The rear of a lift column is left open for wiring and then closed by this piece. Datum: middle of the column's width at bench level, z up, mm.

- It bears on two faces in one plane: the base's, from z 13.2 to 22, and the head plate's, from z 213 to 221.
- M2.5 threads in them: x ±37 at z 16.8 and at z 217.
- The covers on either side are 2 thick, end at x ±42.3, and should lie flush with it.
- A shroud slides past, 6.5 outside the bearing plane.
- It is taken off for service with a hex key.
- Handling loads only, indoors, 200 a year.

Nothing loads this panel but hands, and it has to lie flush with covers 2 mm thick. A flat 2 mm sheet of 5052, cut by laser, does both without a bend.

It is 83.4 mm wide, which leaves a 0.6 mm gap to the cover on each side. That is enough to lift the panel off without scraping the anodised edges. In height it runs from z 13.2 to the top of the head plate, 207.8 mm.

Four countersunk M2.5 screws hold it at the ends, where there is metal behind. The shroud passes 4.5 mm outside the panel's face, so sunk heads keep the whole gap free. The lower holes are 3.6 mm from the edge, which leaves 0.8 mm of sheet beside the 5.6 mm countersink.

The model, in OpenSCAD:

```openscad
// Back panel, lying flat: x across from its middle, y up from its lower edge (the column's z 13.2), z outward from the bearing plane.

$fn = 96;

CLEAR = 2.9;  // M2.5, ISO 273, medium
SUNK_HEAD = 5.6;
BASE_T = 13;
FLOOR = 12;
SHEET = 2;
SEAM = 0.6;
PANEL_W = 84;
COVER_FOOT = BASE_T + 0.2;
COVER_SCREW_Z = 16.8;
PANEL_SCREW_X = 37;
RAIL_L = 200;
UPRIGHT_H = RAIL_L + 1;
HEAD_Z = FLOOR + UPRIGHT_H;
HEAD_T = 8;
HEAD_MID = HEAD_Z + HEAD_T / 2;
EAR_TOP = HEAD_Z + HEAD_T;
eps = 0.01;

// Through hole down from z = 0, countersunk at 90 degrees to the diameter of the mouth.
module drilled(d, depth, mouth) {
    sink = (mouth - d) / 2;
    translate([0, 0, -depth - eps])
        cylinder(d = d, h = depth + 2 * eps);
    translate([0, 0, -sink])
        cylinder(r1 = d / 2, r2 = mouth / 2 + eps, h = sink + eps);
}

module countersunk(depth) {
    drilled(CLEAR, depth, SUNK_HEAD);
}

module panel() {
    difference() {
        translate([-(PANEL_W - SEAM) / 2, 0, 0])
            cube([PANEL_W - SEAM, EAR_TOP - COVER_FOOT, SHEET]);
        for (k = [-1, 1], z = [COVER_SCREW_Z, HEAD_MID])
            translate([k * PANEL_SCREW_X, z - COVER_FOOT, SHEET])
                countersunk(SHEET);
    }
}

panel();
```
